Please design the piece that joins a capillary to an evaporator in a small R134a cooling circuit. The capillary is copper, 2 mm outside. It comes up from below and must reach 6 mm past the end of your piece, so that braze can't creep into its 0.8 mm bore. The evaporator's end is a stainless tube, 8 mm outside and 6.2 mm bore, cut square and pointing down. The two are coaxial. The joint must stay tight for life at 10.3 bar, cold and damp outside, and it is made by torch with the tube already in the machine. One per unit, 1,500 a year.

The gap between a 2 mm tube and a 6.2 mm bore is too wide for braze to fill, so it takes a stepped plug with two narrow gaps. I turn it from 8 mm copper bar, which silver braze wets readily.

The plug is 6.1 mm in diameter and 6 mm long, and the through hole is 2.1 mm. That leaves 0.05 mm all round at both joints, which draws the braze in. A head 8 mm across and 4 mm long stops against the tube's end, so the depth sets itself and the outside runs on flush. The last 1.2 mm of the plug is chamfered at 45 degrees to find the bore from below.

Pressure pushes on the plug with 1.03 x 30 mm² = 31 N. The straight 4.8 mm of the joint has 92 mm² to hold it, or 0.3 MPa.

The part in OpenSCAD (millimetres):

```openscad
// Reducer.

$fn = 96;

LAP = 6;
REDUCER_D = 8;
REDUCER_HEAD = 4;
REDUCER_PLUG = 6.1;
REDUCER_BORE = 2.1;
REDUCER_LEAD = 1.2;

// A solid of revolution about z from [diameter, z] corners.
module turned(profile) {
    rotate_extrude()
        polygon([for (p = profile) [p[0] / 2, p[1]]]);
}

turned([
    [REDUCER_BORE, -REDUCER_HEAD],
    [REDUCER_D, -REDUCER_HEAD],
    [REDUCER_D, 0],
    [REDUCER_PLUG, 0],
    [REDUCER_PLUG, LAP - REDUCER_LEAD],
    [REDUCER_PLUG - 2 * REDUCER_LEAD, LAP],
    [REDUCER_BORE, LAP]
]);
```
